- Holds a robot's smoked visor on its face plate with no screw visible from the front.
- Datum: the plate's front face, the head's centreline, heights above the floor with the head level.
- Visor: acrylic, 2 thick, domed (surface supplied). Its rim meets the plate, 210 wide, from 1,321 to 1,500 high.
- Plate: 2 mm aluminium, 3.4 mm holes 95 to each side at 1,380 and 1,438. M3 × 6 screws come from behind.
- The visor goes on later, over a display of 165 × 100 with 2 mm corners, centred at 1,398, and a camera of 34 × 22 centred at 1,463. Both stand 25 ahead of the plate.
- Load: a 50 N push on the face, from any level direction.
- Visor and frame come off for repairs.
- 120 robots a year, one each.

Acrylic cracks round screws, so the visor is bonded to a frame and the frame takes the screws. The outside has to follow the dome's inner face all round, which suits printed PA12. It lies 0.2 mm inside the visor for the adhesive.

The frame must pass over the display as the visor goes on. An opening of 174 × 148 mm with 24 mm corners clears the display by 4.5 on each side and about 1.5 at its lower corners, and reaches from 1,336 to 1,484, past the camera. That leaves a ring about 16 mm wide at the sides and 13 above and below.

The screws stand in the wide sides. Each has a pocket 4 mm across and 7 deep for an M3 heat-set insert, with 6 mm of nylon toward the opening and about 5 toward the visor. The ring is 9 mm deep, so 2 mm close the pocket in front and no screw can touch the visor. That depth also gives the adhesive a band all the way round.

CAD program (build123d, mm):

```python
"""Visor frame. X runs across from the head's centreline, Y points down from 1,415 above the floor, and Z points backward, with the plate's front face at Z = -35."""

import functools
import math
from bisect import bisect
from itertools import accumulate
from build123d import *

Z = Vector(0, 0, 1)
CLEAR = {2: 2.4, 2.5: 2.9, 3: 3.4, 4: 4.5, 5: 5.5, 6: 6.6}  # clearance holes
INSERT = {3: 4, 4: 6}  # lengths of the heat-set inserts
BROW_Z = 1415
FACE_Y = -35
VISOR = [
    (-105, -16, 16, 8, 36, 2.2, 2.2),
    (-103, -46, 46, -16, 66, 2.5, 2.8),
    (-98, -74, 74, -40, 86, 3, 3.6),
    (-91, -92, 92, -55, 91, 3.4, 3.8),
    (-81, -101, 101, -67, 92, 3.6, 3.8),
    (-63, -103, 103, -78, 93, 3.6, 3.8),
    (FACE_Y, -105, 105, -85, 94, 3.6, 3.8),
    (-25, -106, 106, -86, 95, 3.6, 3.8),
]
BOND = 0.1
VISOR_SCREWS = [(x, z) for x in (-95, 95) for z in (1380, 1438)]


def blend(rows):
    """A smooth run through the rows that never overshoots them: the row at any distance along it, and its length."""
    steps = [math.hypot(b[0] - a[0], max(abs(v - u) for u, v in zip(a[1:5], b[1:5]))) for a, b in zip(rows, rows[1:])]
    rates = [[(v - u) / h for u, v in zip(a, b)] for a, b, h in zip(rows, rows[1:], steps)]
    slopes = [rates[0], *([2 * p * q / (p + q) if p * q > 0 else 0 for p, q in zip(a, b)] for a, b in zip(rates, rates[1:])), rates[-1]]
    run = [0, *accumulate(steps)]

    def row(s):
        k = min(max(bisect(run, s) - 1, 0), len(steps) - 1)
        t, h = (s - run[k]) / steps[k], steps[k]
        return [(1 + 2 * t) * (1 - t) ** 2 * a + t * (1 - t) ** 2 * h * p + t * t * (3 - 2 * t) * b + t * t * (t - 1) * h * q for a, b, p, q in zip(rows[k], rows[k + 1], slopes[k], slopes[k + 1])]

    return row, run[-1]


def on_row(row, turn, mid=None):
    """The point of a row's outline at that angle; mid is the y of its widest line, if that isn't its middle."""
    z, x0, x1, y0, y1, front, back = row
    mid = (y0 + y1) / 2 if mid is None else mid
    c, s = math.cos(turn), math.sin(turn)
    n, deep = (front, mid - y0) if s < 0 else (back, y1 - mid)
    r = (abs(c) ** n + abs(s) ** n) ** (-1 / n)
    return Vector((x0 + x1) / 2 + (x1 - x0) / 2 * r * c, mid + deep * r * s, z)


def height_on(rows, z):
    """How far along the rows that height lies."""
    row, length = blend(rows)
    low, high = 0, length
    for _ in range(30):
        low, high = ((low + high) / 2, high) if row((low + high) / 2)[0] < z else (low, (low + high) / 2)
    return low


def on_skin(row, s, turn, mid):
    """A point of the surface, and the way out of it."""
    normal = (on_row(row(s), turn + 0.02, mid) - on_row(row(s), turn - 0.02, mid)).cross(on_row(row(s + 1), turn, mid) - on_row(row(s - 1), turn, mid))
    return on_row(row(s), turn, mid), normal.normalized()


@functools.cache
def lofted(rows, wall, span, count, points, patches, mid):
    row, length = blend(rows)
    start, end = (height_on(rows, z) for z in span) if span else (0, length)
    wires, part = [], points // patches
    for i in range(count):
        s = start + (end - start) * i / (count - 1)
        ring = [p - out * wall for p, out in (on_skin(row, s, 2 * math.pi * k / points + 1, mid) for k in range(points))]
        if i in (0, count - 1):
            ring = [Vector(p.X, p.Y, row(s)[0] + (-wall if i else wall)) for p in ring]
        ways = [(8 * (ring[(k + 1) % points] - ring[k - 1]) - (ring[(k + 2) % points] - ring[k - 2])) / 12 for k in range(points)] * 2
        wires.append(Wire([Edge.make_spline((ring * 2)[k:k + part + 1], [ways[k], ways[k + part]], parameters=list(range(part + 1)), scale=False) for k in range(0, points, part)]))
    return Solid.make_loft(wires)


def skin(rows, wall=0, span=None, count=18, points=30, patches=3, mid=None):
    """A smooth solid through the rows, between the heights of span; with wall, the room inside it."""
    return lofted(tuple(rows), wall, span, count, points, patches, mid)


def block(x0, x1, y0, y1, z0, z1):
    return Solid.make_box(x1 - x0, y1 - y0, z1 - z0, Plane((x0, y0, z0)))


def rod(d, at, way, length):
    return Solid.make_cylinder(d / 2, length, Plane(at, z_dir=way))


def cut(*solids):
    add(list(solids), mode=Mode.SUBTRACT)


def keep(solid):
    add(solid, mode=Mode.INTERSECT)


def prism(points, plane, start, end, radius=0):
    """An outline on a plane, from start to end along its normal, with its corners rounded."""
    with BuildSketch(plane.offset(start)) as outline:
        Polygon(*points, align=None)
        if radius:
            fillet(outline.vertices(), radius)
    return Solid.extrude(outline.sketch.face(), plane.z_dir * (end - start))


def tile(w, h, radius, plane, start, end):
    return prism([(-w / 2, -h / 2), (w / 2, -h / 2), (w / 2, h / 2), (-w / 2, h / 2)], plane, start, end, radius)


def screw_boss(at, way, length, m, seat=None):
    """The holes of a boss that starts at a joint face: for an insert, or with seat, for a screw whose head is sunk."""
    if seat:
        cut(rod(CLEAR[m], at, way, length), rod(2 * m + 0.6, at + way * seat, way, length))
    else:
        cut(rod(m + 1, at, way, INSERT[m] + 3))


VISOR_WALL = 2

_, _, _, top, bottom, *_ = blend(VISOR)[0](height_on(VISOR, FACE_Y))
with BuildPart() as frame:
    add(skin(VISOR, VISOR_WALL + 2 * BOND, count=22))
    keep(block(-150, 150, -150, 150, FACE_Y - 9, FACE_Y))
    cut(tile(174, 148, 24, Plane((0, (top + bottom) / 2, FACE_Y)), -9, 0))
    for x, z in VISOR_SCREWS:
        screw_boss(Vector(x, BROW_Z - z, FACE_Y), -Z, 0, 3)

result = frame.part
```
